We need the bend relief for a 6.0 mm PVC-jacketed data cable where it leaves a metal plug, 200,000 a year. It also passes a 90 N cable pull into the plug. Measure from the plug's rear face and the cable's axis.

- The plug closes in two halves round the cable. Its rear wall is 1.1 mm thick with a 6.9 mm hole. Inside is a pocket 2.8 mm long, from 4.65 below the axis to 4.7 above. It is 7.0 wide up to 3.7 below the axis and at least 8.3 wide from there up. In this wider part run the release tab's two blades, 7.3 apart, which end 1.3 below the axis.
- A release tab slides 2.7 mm along the outside. Its lower sides are 7.3 mm apart and end 1.3 below the axis; its floor is 4.4 below. Pulled, they reach 8.0 mm behind the face.
- Higher up, its arms are at least 9.5 mm apart. From 22.5 mm back, a pad crosses 4.0 mm above the axis.

Indoor use, 0 to 70 °C.

The boot must bend with the cable yet hold 90 N. Polyurethane bonds to PVC, so I mould it directly on the jacket.

A 6.6 x 9.0 flange, 1.5 thick, sits in the pocket and bears on about 20 mm² of the rear wall, or 4.5 MPa. The 7.2 neck is squeezed 0.3 by the hole. Its 12.4 mm² ring sees 7.3 MPa at full pull.

Outside, the boot is 24.5 long and tapers from 8.2 to 7.2, so it grows softer towards its end and passes under the pad. At six stations, pairs of 1.1 slots open the sides, then the top and bottom, in turn. The 2.4 bridges left between them let it bend both ways.

At 1.3 below the axis an 8.2 round is 7.8 wide and would foul the tab's 7.3 gap. The underside is therefore cut back to 7.2 for the first 8.7 mm, just past the tab's reach.

The model, in CadQuery:

```python
"""Boot. The plug's rear face is at x = -9.5, with the cable leaving towards -x, and the cable's axis is at z = 4.5."""

import cadquery as cq

WIDTH = 13.55
SEAM = 4.5  # height of the parting and of the cable's axis
BLOCK_L = 9.5
PLAY = 0.1
RIB = 1.1
RELIEF_Z = 4.0
RELIEF_END = -18.2
CABLE_D, BOOT_END, BOOT_D = 6.0, -34, (8.2, 7.2)
BOOT_SLOTS, BOOT_SLOT_X, BOOT_PITCH, BOOT_SLOT, BOOT_BRIDGE = 6, -14.2, 2.8, 1.1, 2.4
NECK_D, FLANGE_W, FLANGE_H, FLANGE_L = 7.2, 6.6, 9.0, 1.5


def barrel(xs, d):
    """A cylinder on the cable's axis."""
    return cq.Workplane("YZ", origin=(xs[0], 0, SEAM)).circle(d / 2).extrude(xs[1] - xs[0])


flange_x = -BLOCK_L + RIB + PLAY
boot = (
    cq.Workplane("XY", origin=(0, 0, SEAM))
    .polyline([
        (BOOT_END, 0),
        (flange_x + FLANGE_L, 0),
        (flange_x + FLANGE_L, NECK_D / 2),
        (-BLOCK_L, NECK_D / 2),
        (-BLOCK_L, BOOT_D[0] / 2),
        (BOOT_END, BOOT_D[1] / 2),
    ])
    .close()
    .revolve(360, (0, 0, 0), (1, 0, 0))
)
flange = (
    cq.Workplane("YZ", origin=(flange_x, 0, SEAM))
    .rect(FLANGE_W, FLANGE_H)
    .extrude(FLANGE_L)
    .edges("|X")
    .fillet(1.2)
)
boot = boot.union(flange)

# The underside keeps the neck's size where the tab slides past it
relief = (
    cq.Workplane("YZ", origin=(RELIEF_END, 0, 0))
    .rect(WIDTH, 2 * RELIEF_Z)
    .extrude(-BLOCK_L - RELIEF_END)
    .cut(barrel((RELIEF_END, -BLOCK_L), NECK_D))
)
boot = boot.cut(relief).cut(barrel((BOOT_END, 0), CABLE_D))

# Slots at the sides and at top and bottom in turn
slots = (
    cq.Workplane("XY")
    .pushPoints([(0, -(CABLE_D + BOOT_BRIDGE) / 2), (0, (CABLE_D + BOOT_BRIDGE) / 2)])
    .box(BOOT_SLOT, CABLE_D, 2 * CABLE_D)
)
for k in range(BOOT_SLOTS):
    boot = boot.cut(
        slots.rotate((0, 0, 0), (1, 0, 0), 90 * k).translate((BOOT_SLOT_X - k * BOOT_PITCH, 0, SEAM))
    )

result = boot
```
